Please design the lower cover of a 25 mm bore air cylinder. It guides and seals the 12 mm piston rod, guides two 8 mm rods and admits the return air. Datum: the rod's axis at the barrel's lower end.

- Barrel outline: 80 mm wide, 21 mm to the front and 39 mm to the rear.
- M4 threads in the barrel: x = ±19, 15 mm in front and behind.
- Guide rods: x = ±32, 10 mm in front; two 8 x 12 x 10 bushes each.
- Rod bush 12 x 14 x 15; rod seal 12 x 20 x 5 with a 1.5 mm washer and a 20 mm bore circlip (groove 21 x 1.1); O-ring 27 x 2.
- An M5 valve screws in from the right, 6 mm below the barrel's end.
- The piston stops 5 mm above that end. A nut on the rod rises to 29 mm below it.

Return air is at 2 bar, or 6 bar in a fault. 120 a year.

Spigot, rod-bush seat and upper guide seats must stay true to one another, so I mill the cover from one piece of 6061 and cut them in one set-up. The body is 22 mm thick, and the nut below stays 7 mm clear.

The 24.9 mm spigot is 4 mm high, 1 mm short of the piston. The rod bush sits at the top of a 14 mm bore. Below it, a 20 mm bore 9.7 mm deep takes seal, washer and circlip with 0.3 mm to spare. Each guide rod gets a bush at either face, as far apart as the block allows.

Air enters by the M5 port, runs inward and turns up a 2.5 mm hole 9.75 mm from the axis. That hole passes between bush and spigot edge with about 1.5 mm of wall on each side.

In a fault, 6 bar acts from the rod out to the O-ring groove's 32.2 mm diameter: 0.6 MPa x 701 mm² = 420 N, or 105 N on each of four sunk M4 screws.

CAD program (FreeCAD, mm):

```python
"""Rod cover.

y = 0 is its rear face and z = 0 its underside, with the front toward -y: the brief's datum lies at (0, -39, 22).
BARREL_Z, ROD_COVER_Z and ROD_PORT_Z are heights in the whole machine; only their differences count here.
"""

import FreeCAD as App
import Part
from FreeCAD import Vector

UP = Vector(0, 0, 1)
DOWN = Vector(0, 0, -1)
BACK = Vector(0, 1, 0)
RIGHT = Vector(1, 0, 0)
SIDES = (-1, 1)
G18 = 9.728  # G1/8 pipe thread, ISO 228
CORE = {3: 2.5, 4: 3.3, 5: 4.2, 6: 5, G18: 8.8}
CLEAR = {3: 3.4, 4: 4.5, 5: 5.5, 6: 6.6}
COUNTERBORE = {3: 6.5, 4: 8, 5: 9.5}
HEAD_SINK = {3: 3.5, 4: 4.5, 5: 5.5}
LEAD_IN = 0.4  # chamfer on seats and spigots
BORE = 25
AXIS_Y = -39
BARREL_W = 80
BARREL_D = 60
BARREL_Z = 446
ROD_COVER_T = 22
SPIGOT_H = 4
SPIGOT_D = BORE - 0.1
ROD_COVER_Z = BARREL_Z - ROD_COVER_T
ROD_COVER_SCREWS = [(s * 19, y) for s in SIDES for y in (-54, -24)]
COVER_RING, COVER_GROOVE = (27, 2), (2.6, 1.55)
ROD_PORT_Z, ROD_PORT_R = 440, 9.75
ROD_BUSH = (14, 15)
SEAL_D = 20
SEAL_DEPTH = 9.7
CIRCLIP_GROOVE, CIRCLIP_Z = (21, 1.1), 1.8  # DIN 472, bore 20
GUIDE_X = 32
GUIDE_Y = -49
GUIDE_BUSH = (12, 10)


def at(shape, point, way=UP):
    """The shape at a place whose z axis points that way."""
    x = BACK if way == RIGHT else RIGHT
    place = App.Placement(Vector(*point), App.Rotation(x, way.cross(x), way, "ZXY"))
    return shape.transformed(place.toMatrix())


def rod(d, z0, z1):
    return Part.makeCylinder(d / 2, z1 - z0, Vector(0, 0, z0))


def drilled(d, depth):
    return rod(d, -depth, 0)


def pointed(d, depth):
    """A passage that ends in the drill's point."""
    point = Part.makeCone(0, d / 2, 0.3 * d, Vector(0, 0, -depth - 0.3 * d))
    return drilled(d, depth).fuse(point)


def lead_in(d):
    return Part.makeCone(d / 2, d / 2 + LEAD_IN, LEAD_IN, Vector(0, 0, -LEAD_IN))


def reamed(d, depth):
    """An H7 seat with its lead-in."""
    return drilled(d, depth).fuse(lead_in(d))


def counterbored(m, depth):
    return drilled(CLEAR[m], depth).fuse(drilled(COUNTERBORE[m], HEAD_SINK[m]))


def spigot_and_groove():
    """Centres a cover in the bore and takes its O-ring; z points into the barrel."""
    tip = Part.makeCone(SPIGOT_D / 2, SPIGOT_D / 2 - LEAD_IN, LEAD_IN, Vector(0, 0, SPIGOT_H - LEAD_IN))
    spigot = rod(SPIGOT_D, 0, SPIGOT_H - LEAD_IN).fuse(tip)
    inner, outer = COVER_RING[0], COVER_RING[0] + 2 * COVER_GROOVE[0]
    groove = drilled(outer, COVER_GROOVE[1]).cut(drilled(inner, COVER_GROOVE[1]))
    return spigot, groove


top = ROD_COVER_T + SPIGOT_H
port_z = ROD_PORT_Z - ROD_COVER_Z

cover = Part.makeBox(BARREL_W, BARREL_D, ROD_COVER_T, Vector(-BARREL_W / 2, -BARREL_D, 0))
cover = cover.makeFillet(2, [e for e in cover.Edges if abs(e.Length - ROD_COVER_T) < 1e-6])

spigot, groove = spigot_and_groove()
cover = cover.fuse(at(spigot, (0, AXIS_Y, ROD_COVER_T))).removeSplitter()
cover = cover.cut(at(groove, (0, AXIS_Y, ROD_COVER_T)))

cover = cover.cut(at(reamed(ROD_BUSH[0], top), (0, AXIS_Y, top)))
cover = cover.cut(at(reamed(SEAL_D, SEAL_DEPTH), (0, AXIS_Y, 0), DOWN))
circlip = rod(CIRCLIP_GROOVE[0], -CIRCLIP_Z - CIRCLIP_GROOVE[1], -CIRCLIP_Z)
cover = cover.cut(at(circlip, (0, AXIS_Y, 0), DOWN))

for s in SIDES:
    cover = cover.cut(at(reamed(GUIDE_BUSH[0], ROD_COVER_T), (s * GUIDE_X, GUIDE_Y, ROD_COVER_T)))
    cover = cover.cut(at(lead_in(GUIDE_BUSH[0]), (s * GUIDE_X, GUIDE_Y, 0), DOWN))

for x, y in ROD_COVER_SCREWS:
    cover = cover.cut(at(counterbored(4, ROD_COVER_T), (x, y, 0), DOWN))

port = (BARREL_W / 2, AXIS_Y, port_z)
cover = cover.cut(at(drilled(5, 7), port, RIGHT))
cover = cover.cut(at(pointed(CORE[5], BARREL_W / 2 - ROD_PORT_R), port, RIGHT))
cover = cover.cut(at(drilled(2.5, top - port_z), (ROD_PORT_R, AXIS_Y, top)))

result = cover
Part.show(result)
```
